Inside a robot's mast, two handle studs come in from left and right. This part ties them to the mast and to each other.

Datum: the mast's middle.
- Two upright aluminium plates, 60 mm tall, face each other 120 mm to each side. The part spans them.
- Each stud is 16 mm square, comes in through a 17 mm square window in its plate and lies flat against the part's front, with M6 threads 30 and 70 mm from the middle.
- The plastic body varies, so each stud must settle up to 3 mm further in or out before it is fixed.
- Fixing is done from behind, through a service opening.
- Worst loads on one stud, 254 mm from the middle: 100 N square to the part's face, or 150 N down.

One goes into each robot, 30 a year.

The span between the plates sets the length: 240 mm, with square ends that butt against them for welding. That calls for 6061-T6, like for like. On the front, the middle 20 mm of each joint must stay free of weld, since the stud passes there and has to lie flat.

The load square to the face governs. The plate on the far side takes 100 x 134 / 240 = 56 N, so the moment at the stud's inner screw, 150 mm from that end, is 8,400 N mm. A bar 40 mm tall and 6.35 mm thick keeps 224 mm³ of section modulus beside a screw opening, so it sees 37 MPa. The load down acts on the 40 mm height and matters less.

Four slots take the M6 screws. Each is 6.6 mm high, and its end centres are 6 mm apart, so a stud can move 3 mm either way and is then clamped where the handle meets the body. The slots lie along the bar, which costs the least section.

Outline and slots come from one laser cut, with no drilling.

CAD program (FreeCAD, mm):

```python
"""Handle bar, lying on its front face: x runs along it from the mast's middle, y is up and z points to the rear."""

import FreeCAD as App
import Part
from FreeCAD import Vector

SIDES = (-1, 1)  # one stud on each side of the middle
FOOT_PLATE = 6.35
TUBE = 20
CLEAR = {3: 3.4, 4: 4.5, 5: 5.5, 6: 6.6, 8: 9}  # clearance holes, ISO 273 medium
STUD_SCREW_XS = (30, 70)
STUD_SLIDE = 6
POST_X = 110
HANDLE_BAR = (2 * POST_X + TUBE, 40)
HANDLE_SCREWS = [(s * x, 0) for s in SIDES for x in STUD_SCREW_XS]


def slot(x, y):
    """A slot along x, centred on (x, y), through the bar's thickness."""
    r = CLEAR[6] / 2
    x0, x1 = x - STUD_SLIDE / 2, x + STUD_SLIDE / 2
    wire = Part.Wire([
        Part.LineSegment(Vector(x0, y - r, 0), Vector(x1, y - r, 0)).toShape(),
        Part.Arc(Vector(x1, y - r, 0), Vector(x1 + r, y, 0), Vector(x1, y + r, 0)).toShape(),
        Part.LineSegment(Vector(x1, y + r, 0), Vector(x0, y + r, 0)).toShape(),
        Part.Arc(Vector(x0, y + r, 0), Vector(x0 - r, y, 0), Vector(x0, y - r, 0)).toShape(),
    ])
    return Part.Face(wire).extrude(Vector(0, 0, FOOT_PLATE))


length, width = HANDLE_BAR
bar = Part.makeBox(length, width, FOOT_PLATE, Vector(-length / 2, -width / 2, 0))
for x, y in HANDLE_SCREWS:
    bar = bar.cut(slot(x, y))

result = bar
Part.show(result)
```
